- Steadies the bottom of a hanging crucible when the furnace tilts, and holds the thermocouple under it.
- Heights count from the crucible's underside. The crucible is 43 mm across there, with an 8 mm corner radius, and widens by 11 mm over its 120 mm. It must hang free, and is lowered in from the front by gloved hands.
- Below, a tantalum tube 14 mm across ends at -3.5 mm.
- The thermocouple, 1.5 mm across, comes up the axis to -0.8 mm.
- Ceramic rings of 52 mm bore or more are slid over the cup from the front. Live heater foil surrounds it at 56.9 mm diameter.
- Side load: 6.4 N at most, at 40°.
- Up to 1,600 °C, in high vacuum.
- 60 a year; the workshop has no press tools.

The cup has to catch the crucible sideways without carrying it. Its floor lies 3 mm below the crucible. A straight band of 45 mm bore surrounds the crucible where it is about 43.9 mm across, so it can lean by only about 0.55 mm. Above the band the wall flares to 50 mm, which guides the crucible in.

Between the 31 mm floor and the band runs a 45° cone, which follows the crucible's round corner. Outside, the mouth measures about 51 mm: the ceramic rings still pass, and 3 mm stays free to the live foil.

I spin it from 0.5 mm tantalum sheet, which stands the heat and welds to the tube below. Spinning needs only a former, not press tools. The shape never narrows towards the mouth, so it comes off that former, and its corners have 2 mm radii on the inner face, four times the sheet.

A 1.6 mm hole in the floor takes the thermocouple, which is tacked there.

The model, in CadQuery:

```python
"""Crucible cup. z = 0 is the floor's inner face, 3 mm below the crucible's underside."""

from math import cos, radians, sin, tan
import cadquery as cq

SLIP = 0.1  # play on the diameter of what slips together
SHEET = 0.5
CUP_FLOOR_D = 31
CUP_BORE = 45
CUP_MOUTH = 50
CUP_RIM = 6
CUP_FLARE = 25
CUP_R = 2
PROBE_D = 1.5

cone = (CUP_BORE - CUP_FLOOR_D) / 2
flare = (CUP_MOUTH - CUP_BORE) / 2 / tan(radians(CUP_FLARE))
hole_r = (PROBE_D + SLIP) / 2


def along(point, angle, distance, out=0):
    """The point moved along a wall at this angle, and out through the sheet."""
    a = radians(angle)
    return (point[0] + distance * cos(a) + out * sin(a),
            point[1] + distance * sin(a) - out * cos(a))


def bends(out):
    """Start and end of each bend, on the inside (out=0) or the outside of the sheet."""
    corners = [
        ((CUP_FLOOR_D / 2, 0), 0, 45),
        ((CUP_BORE / 2, cone), 45, 90),
        ((CUP_BORE / 2, cone + CUP_RIM), 90, 90 - CUP_FLARE),
    ]
    ends = []
    for corner, a0, a1 in corners:
        t = CUP_R * tan(radians(abs(a1 - a0) / 2))
        ends.append((along(corner, a0, -t, out), along(corner, a1, t, out)))
    return ends


mouth = (CUP_MOUTH / 2, cone + CUP_RIM + flare)

profile = cq.Workplane("XZ").moveTo(hole_r, 0)
for start, end in bends(0):
    profile = profile.lineTo(*start).tangentArcPoint(end, relative=False)
profile = profile.lineTo(*mouth).lineTo(*along(mouth, 90 - CUP_FLARE, 0, SHEET))
for start, end in reversed(bends(SHEET)):
    profile = profile.lineTo(*end).tangentArcPoint(start, relative=False)

result = profile.lineTo(hole_r, -SHEET).close().revolve(360, (0, 0, 0), (0, 1, 0))
```
